A 1.5 kg quadcopter stands on four feet, one under each motor. Datum: the arm's flat underside, on the motor's axis.

1. The foot is held by the motor's own screws: M3 x 12 button heads, 5.7 mm across, on a 19 mm circle. They pass the foot, then 6 mm of arm, and enter a thread 3.4 mm deep. They must not go deeper, as windings lie behind.
2. Screw heads elsewhere under the aircraft reach 4.7 mm below the datum. Keep them at least 7 mm off the ground.
3. Each foot carries 3.7 N at rest. Hard landings on gravel come on one foot first.
4. Make 8,000 a year.

The screws settle the pad. Of 12 mm, the arm takes 6; a bare 3 mm pad would leave 3 mm in the thread, 0.4 mm short of its end. That would hold only until the screws are tightened. About 100 N under a head squeezes the TPU by 0.4 mm, and a tightened M3 screw pulls several times that. The tip would then run past the thread towards the windings, and the motor would work loose as the TPU creeps.

So each screw has an aluminium sleeve of 3.2 mm bore, 4.5 mm outside and 3.2 mm long. The sleeves are separate parts, four to a foot and 32,000 a year, pushed into the pad before the foot goes on. The pad's four holes are 4.5 mm wide to take them, and the pad itself is 3.4 mm thick. The heads stop on metal with 2.8 mm in the thread. A screw of this length may be 0.35 mm too long; it then reaches 3.15 mm, still short of the thread's end. The heads' rims still hold the pad, squeezed by 0.2 mm.

Below the pad is a hollow dome in moulded TPU. The whole foot is 13 mm high, so the other screw heads clear the ground by 8.3 mm. The hollow lets the dome give on a hard landing, where a solid block would pass more of the blow to the arm. How much it softens has to be tested. The wall is 3.2 mm, thick enough to wear on gravel.

The pad has four lobes, one round each screw. Tapered pockets 6.1 mm wide at the pad give the screw heads and the key room. They cut into the dome's flank and leave about 1.9 mm of wall there. The hollow opens at the flat face, so the mould needs no slides.

CAD program (build123d, mm):

```python
"""Foot. A hollow dome on a four-lobed pad, which lies against the arm at z = 0."""

import math
from build123d import *

FOOT_H = 13
ARM_T = 6
FOOT_SLEEVE_D = 4.5  # aluminium sleeve round each motor screw, 3.2 bore, 3.2 long: 0.2 less than the pad, which the heads squeeze
FOOT_PAD, FOOT_LOBE_R, FOOT_DOME_R, FOOT_WALL = 3.4, 3.8, 7.7, 3.2
MOTOR_PCD = 19


def turned(point, angle, about=(0, 0)):
    c, s = math.cos(math.radians(angle)), math.sin(math.radians(angle))
    return (about[0] + point[0] * c - point[1] * s, about[1] + point[0] * s + point[1] * c)


def outline(points, radius=0, grow=0):
    """A polygon, grown or shrunk; its corners are all rounded to the given radius."""
    area = sum(a[0] * b[1] - a[1] * b[0] for a, b in zip(points, [*points[1:], points[0]]))
    with BuildSketch() as sketch:
        Polygon(*(points if area > 0 else points[::-1]), align=None)
        if grow:
            offset(amount=grow, kind=Kind.INTERSECTION)
        if radius:
            fillet(sketch.vertices(), radius)
    return sketch.sketch


def spin(profile, mode=Mode.ADD):
    """Revolves (radius, z) about the z axis."""
    return revolve(Plane.XZ * outline(profile), Axis.Z, mode=mode)


CUT = Mode.SUBTRACT
MOTOR_SCREWS = [turned((MOTOR_PCD / 2, 0), 45 + 90 * k) for k in range(4)]


def drill(places, diameter):
    with Locations(*places):
        Cylinder(diameter / 2, 4 * ARM_T, mode=CUT)


def foot_hollow():
    r, centre = FOOT_DOME_R - FOOT_WALL, FOOT_DOME_R - FOOT_H
    with BuildPart() as hollow:
        spin([(0, 0), (r + 0.15, 0), (r, centre), (0, centre)])
        with Locations((0, 0, centre)):
            Sphere(r)
    return hollow.part


centre = FOOT_DOME_R - FOOT_H
with BuildPart() as foot:
    with BuildSketch() as pad:
        Circle(FOOT_DOME_R + 1)
        for angle in (45, 135):
            SlotCenterToCenter(MOTOR_PCD, 2 * FOOT_LOBE_R, rotation=angle)
        fillet(pad.vertices().filter_by(lambda v: math.hypot(v.X, v.Y) < MOTOR_PCD / 2), 2)
    extrude(amount=-FOOT_PAD)
    with BuildSketch(Plane.XZ):
        with BuildLine():
            Polyline((FOOT_DOME_R, centre), (FOOT_DOME_R + 0.1, -FOOT_PAD), (0, -FOOT_PAD), (0, -FOOT_H))
            RadiusArc((0, -FOOT_H), (FOOT_DOME_R, centre), -FOOT_DOME_R)
        make_face()
    revolve(axis=Axis.Z)
    add(foot_hollow(), mode=CUT)
    with Locations(*[(x, y, -FOOT_PAD) for x, y in MOTOR_SCREWS]):  # room for the screw heads
        Cone(3.3, 3.05, FOOT_H, align=(Align.CENTER, Align.CENTER, Align.MAX), mode=CUT)
    drill(MOTOR_SCREWS, FOOT_SLEEVE_D)

result = foot.part
```
